Pilots set the view of a quadcopter's nose camera by hand before a race, anywhere from level to 25° up, and it must stop at both ends. This bracket holds the camera. Datum: the tilt axis, in mm.

- Camera: case 22 wide, 22 high and 10 deep, centred on the axis. Each side has an M2 thread on the axis and another 5.5 above it.
- Those four screws have heads 4 across and wave washers 5 across.
- Support: an upright plate, its face 11.7 behind the axis, with M2 screws at ±7.5 from the centre, level with the axis.
- Camera and lens: 11 g, so 1.1 N in a 10 g landing, up to 4 ahead of the axis.
- Flown outdoors, 2,000 a year.

A U of sheet reaches both sides of the camera from one flat support. I cut it from 1 mm 5052-H32 aluminium, which takes a 1 mm inside bend, and fold it twice. The legs stand 22 mm apart, the width of the case.

The lower screw in each leg is the pivot, in a 2.2 mm hole. The upper one runs in an arc slot of 5.5 mm radius and clamps the tilt. The slot's centre line spans 23°. The 2 mm screw has 0.1 mm of play at each end, about 1° more each way, so the travel is 25° and the slot's ends are the stops.

The landing moment is 1.1 × 4 = 4.4 N mm, so the clamp screws must hold about 0.8 N between them by friction.

Each leg rises 9 mm above the axis, because the upper washer reaches 8 mm. The back is 10.5 mm high, with two 2.2 mm holes for the support's screws.

CAD program (FreeCAD, mm):

```python
"""Camera bracket."""

import math

import FreeCAD as App
import Part
from FreeCAD import Vector

M2_CLEAR = 2.2
PLATE_T = 1.5
BAR = 5
NOSE_UPPER = (-75.3, 52.9)
CAMERA_PLATE_Y = NOSE_UPPER[0] - BAR / 2
CAMERA_AT = (0, -91, 42.5)
CAMERA_W = 22
CAMERA_TILT = 25
BRACKET_T, BRACKET_R, BRACKET_DOWN, BRACKET_UP, BRACKET_NOSE = 1, 1, 4.5, 6, 4.5
BRACKET_BACK = CAMERA_PLATE_Y - PLATE_T - CAMERA_AT[1]
BRACKET_SCREW_X, CLAMP_R = 7.5, 5.5


def outline(corners, z):
    """A face at height z through corners (x, y, radius)."""
    points = [Vector(x, y, z) for x, y, r in corners]
    bends = []
    for i, (x, y, r) in enumerate(corners):
        p = points[i]
        if not r:
            bends.append((p, p, None))
            continue
        back = (points[i - 1] - p).normalize()
        ahead = (points[(i + 1) % len(points)] - p).normalize()
        angle = back.getAngle(ahead) / 2
        start = p + back * (r / math.tan(angle))
        end = p + ahead * (r / math.tan(angle))
        middle = p + (back + ahead).normalize() * (r / math.sin(angle) - r)
        bends.append((start, end, Part.Arc(start, middle, end).toShape()))
    edges = []
    for i, (start, end, arc) in enumerate(bends):
        edges.append(Part.LineSegment(bends[i - 1][1], start).toShape())
        if arc:
            edges.append(arc)
    return Part.Face(Part.Wire(edges))


def polar(radius, angle, z=0):
    """The point at a radius and an angle in degrees."""
    a = math.radians(angle)
    return Vector(radius * math.cos(a), radius * math.sin(a), z)


def arc_slot(radius, start, sweep, width, z):
    """A face at height z: a round-ended slot along an arc about the origin."""
    end, r = start + sweep, width / 2
    turn = math.copysign(90, sweep)
    a, b = polar(radius + r, start, z), polar(radius + r, end, z)
    c, d = polar(radius - r, end, z), polar(radius - r, start, z)
    return Part.Face(Part.Wire([
        Part.Arc(a, polar(radius + r, start + sweep / 2, z), b).toShape(),
        Part.Arc(b, polar(radius, end, z) + polar(r, end + turn), c).toShape(),
        Part.Arc(c, polar(radius - r, start + sweep / 2, z), d).toShape(),
        Part.Arc(d, polar(radius, start, z) + polar(r, start - turn), a).toShape(),
    ]))


def bracket_leg(half):
    """A leg of the camera bracket, seen from the side about the pivot: x aft, y up."""
    leg = outline([(BRACKET_BACK, -BRACKET_DOWN, 0), (BRACKET_BACK, BRACKET_UP, 0), (BRACKET_BACK - 3, BRACKET_UP, 1), (4, CLAMP_R + 3.5, 2),
                   (-BRACKET_NOSE, CLAMP_R + 3.5, 3), (-BRACKET_NOSE, -BRACKET_DOWN, 4)], -half)
    leg = leg.extrude(Vector(0, 0, 2 * half))
    pivot = Part.makeCylinder(M2_CLEAR / 2, 2 * half + 2, Vector(0, 0, -half - 1))
    slot = arc_slot(CLAMP_R, 89, 2 - CAMERA_TILT, M2_CLEAR, -half - 1)
    return leg.cut(pivot).cut(slot.extrude(Vector(0, 0, 2 * half + 2)))


def channel(half, inset):
    """A block with rounded back corners, inset from the outside of the bracket."""
    x, y, r = half - inset, BRACKET_BACK - inset, BRACKET_R + BRACKET_T - inset
    face = outline([(-x, y - 40, 0), (x, y - 40, 0), (x, y, r), (-x, y, r)], -20)
    return face.extrude(Vector(0, 0, 40))


half = CAMERA_W / 2 + BRACKET_T
part = bracket_leg(half)
# x aft, y up becomes y aft, z up
turn = App.Placement(Vector(0, 0, 0), App.Rotation(Vector(1, 1, 1), 120))
part = part.transformed(turn.toMatrix())
part = part.common(channel(half, 0)).cut(channel(half, BRACKET_T))
for x in (BRACKET_SCREW_X, -BRACKET_SCREW_X):
    part = part.cut(Part.makeCylinder(M2_CLEAR / 2, BRACKET_T, Vector(x, BRACKET_BACK, 0), Vector(0, -1, 0)))

result = part.removeSplitter()
Part.show(result)
```
